- Keeps cutting dust out of a belt drive in a robot's forearm, between a cast housing and its cover.
- Datum: the axis of the driven pulley; x points away from the driving pulley, z across.
- Housing and cover share one outer edge: straight at x −244.5 with half-height 54 mm, widening to an arc of R66 round the datum.
- The housing's pocket opens from x −223, half-height 45 mm, to an arc of R58. A tongue 16 mm wide enters it from each side at x −80, to carry a screw.
- M4 screws at x −233 and −80, z ±44.
- The faces are milled and stand 0.8 mm apart when closed.
- The cover is cast aluminium, 23 mm high with a 4 mm roof; its rim is 4.5 mm wide, with a boss at each screw.
- Opened for belt changes; warm, dry, some grease on hands and tools.
- 200 a year.

The sheet is soft closed-cell NBR sponge, 1.5 mm thick and squeezed to the 0.8 mm between the faces. A 1 mm sheet of solid NBR would be squeezed by a fifth. That is enough to follow milled faces, but the four M4 screws can't pull it down everywhere: round the driven pulley the cover reaches 146 mm past the middle pair, and there solid NBR of 60 Shore A pushes back with at least 1.1 N/mm² on 1640 mm² of rim, or 1.8 kN, enough to bend the cover's end up by about 0.5 mm. So the end would rise until the 0.2 mm of squeeze there was gone, and dust could get in. The sponge needs only about a seventh of that force, and lifts the end by about 0.07 mm of its 0.7 mm of squeeze. NBR stands the grease and springs back after the cover has been off: even if half the squeeze has set for good, the sheet is still 1.15 mm thick.

Sponge is too soft to stop the screws, so its four holes are 9.5 mm wide, each round a plain M4 washer 0.8 mm thick that keeps the faces apart. The assembly's designer is asked to list these four washers beside the screws. They are slipped over the screws' ends before the cover goes on, and counted when it comes off, so that none is left in the belt's way.

The outline follows the cover's edge, and the opening follows the pocket, so nothing hangs in the belt's way. Round the driven pulley this leaves a rim 8 mm wide. At the two middle screws the rubber follows the housing's tongues, so each hole lies within the sheet and isn't a notch in its edge; at 9.5 mm it still has 3.25 mm of rubber round it.

The sheet is cut in one piece, and the sponge by knife, not by laser: it is mostly blended with PVC, which gives off toxic hydrogen chloride when burnt. A round cord would need a groove in the casting, and a moulded seal would need a tool; neither pays for a dust seal at 200 a year.

CAD program (build123d, mm):

```python
"""Belt cover gasket, lying flat: its y is the brief's z, and its thickness is along z."""

import math
from typing import NamedTuple
from build123d import *

WASHER_HOLE = 9.5  # round a plain M4 washer, 9 across and 0.8 thick, that keeps the faces apart


def polar(radius, angle):
    return radius * math.cos(math.radians(angle)), radius * math.sin(math.radians(angle))


def hull(circles, plane=Plane.XY, inset=0):
    """The face inside a band drawn round circles (u, v, r), which are listed anticlockwise."""
    circles = [(Vector(u, v), r - inset) for u, v, r in circles]
    ways = [math.degrees(math.atan2((b - a).Y, (b - a).X) - math.acos((p - q) / (b - a).length)) for (a, p), (b, q) in zip(circles, circles[1:] + circles[:1])]
    edges = []
    for k, (centre, r) in enumerate(circles):
        sweep = (ways[k] - ways[k - 1]) % 360
        arc = [centre + Vector(*polar(r, ways[k - 1] + sweep * t)) for t in (0, 0.5, 1)]
        after, next_r = circles[(k + 1) % len(circles)]
        edges += [Edge.make_three_point_arc(*arc), Edge.make_line(arc[2], after + Vector(*polar(next_r, ways[k])))]
    return plane * Face(Wire(edges))


FOREARM = 800
COVER_X = FOREARM - 245
J5_WALL = -56


class Cheek(NamedTuple):
    side: int
    crown: list  # x, distance of the outer face from the axis
    edge: list  # x, half the height
    end: float  # radius about the driven pulley's axis
    seat: float  # of its cover
    floor: float  # of its pocket
    lid: float  # the cover's height
    boss: float  # radius round the cover's screws


DRIVE_CHEEK = Cheek(-1, [(165, 68), (215, 103), (275, 121), (350, 116), (450, 101), (COVER_X + 5, 90)], [(165, 44), (230, 63), (330, 63), (450, 56), (COVER_X, 54)], 66, 70, 2 - J5_WALL, 23, 7.5)
COVER_BOLTS = [(x - FOREARM, z) for x in (COVER_X + 12, FOREARM - 80) for z in (-44, 44)]


def cheek_pocket(cheek, plane):
    """The room under a cheek's cover, with a tongue left for each of the two middle screws."""
    start = cheek.edge[-1][1] - 9
    with BuildSketch(plane) as pocket:
        add(hull([(COVER_X + 30 - FOREARM, start - 8, 8), (COVER_X + 30 - FOREARM, 8 - start, 8), (0, 0, cheek.end - 8)]))
        with Locations([(x, z + math.copysign(8, z)) for x, z in COVER_BOLTS[2:]]):
            SlotOverall(32, 16, rotation=90, mode=Mode.SUBTRACT)
    return pocket.sketch


GASKET = 1.5  # closed-cell NBR sponge, squeezed to 0.8


def cover_outline(cheek, corner=5):
    """Origin on the driven pulley's axis."""
    x, z = COVER_X + 0.5 + corner - FOREARM, cheek.edge[-1][1] - corner
    return [(x, z, corner), (x, -z, corner), (0, 0, cheek.end)]


cheek = DRIVE_CHEEK

opening = cheek_pocket(cheek, Plane.XY)
with BuildPart() as gasket:
    with BuildSketch():
        add(hull(cover_outline(cheek)))
        add(opening, mode=Mode.SUBTRACT)
        with Locations(COVER_BOLTS):
            Circle(WASHER_HOLE / 2, mode=Mode.SUBTRACT)
    extrude(amount=GASKET)

result = gasket.part
```
